A field vehicle is carried on a tractor's three-point linkage, and a folding arm on the vehicle ends in a fork for the tractor's top link. This part is one cheek of that fork. Measured from the axis of the link's 25.4 mm pin, the arm's end block has its back face 60 mm away; the block is 12.7 mm thick, 48.1 mm high and centred on the axis, and the cheek joins its side. The two cheeks stand 52 mm apart for the link's ball. The link pulls along the arm with 9.2 kN, shared by both, with shocks on rough tracks. Folded away, the arm lies under a sheet whose underside is 34 mm above the pin's axis. It lives outdoors in mud and rain. Forty are needed a year.

Each cheek takes 4.6 kN in line with the arm, so a flat plate is enough. It is laser-cut from 6.35 mm S355, welded to the block and powder-coated with the arm.

The hole is 25.7 mm, which leaves 0.3 mm for a farm pin that is changed by hand. At the root the plate is 48.1 mm high, the same as the block, so the weld runs its full height. Toward the pin it widens to 56 mm, which leaves about 15 mm of steel above and below the hole. That section sees 4,600 / (2 x 15.2 x 6.35) = 24 MPa, a wide reserve for shocks and for a worn hole.

The plate ends 28 mm past the axis, 15 mm beyond the hole. Its top edge is 28 mm up, so it folds under the sheet with over 5 mm to spare. The outer corners are rounded to 24 mm, since people reach past them.

The model, in build123d:

```python
"""Top link lug."""

from build123d import *

INCH = 25.4
T6 = 6.35
TOP_LINK_D = 25.7
TOP_ARM_TUBE = 1.5 * INCH
TOP_LUG_R = 28
TOP_LUG_L = 60


def outline(corners):
    """A closed outline through corners (a, b), or (a, b, radius) where they are rounded."""
    with BuildSketch() as sketch:
        Polygon(*[c[:2] for c in corners], align=None)
        for a, b, radius in (c for c in corners if len(c) > 2):
            fillet(sketch.vertices().sort_by_distance((a, b, 0))[0], radius)
    return sketch.sketch


half = TOP_ARM_TUBE / 2 + 5
with BuildPart() as part:
    with BuildSketch(Plane.XZ):
        add(outline([(-TOP_LUG_L, -half), (TOP_LUG_R, -TOP_LUG_R - 2, 24), (TOP_LUG_R, TOP_LUG_R + 2, 24), (-TOP_LUG_L, half)]))
        Circle(TOP_LINK_D / 2, mode=Mode.SUBTRACT)
    extrude(amount=T6 / 2, both=True)

result = part.part
```
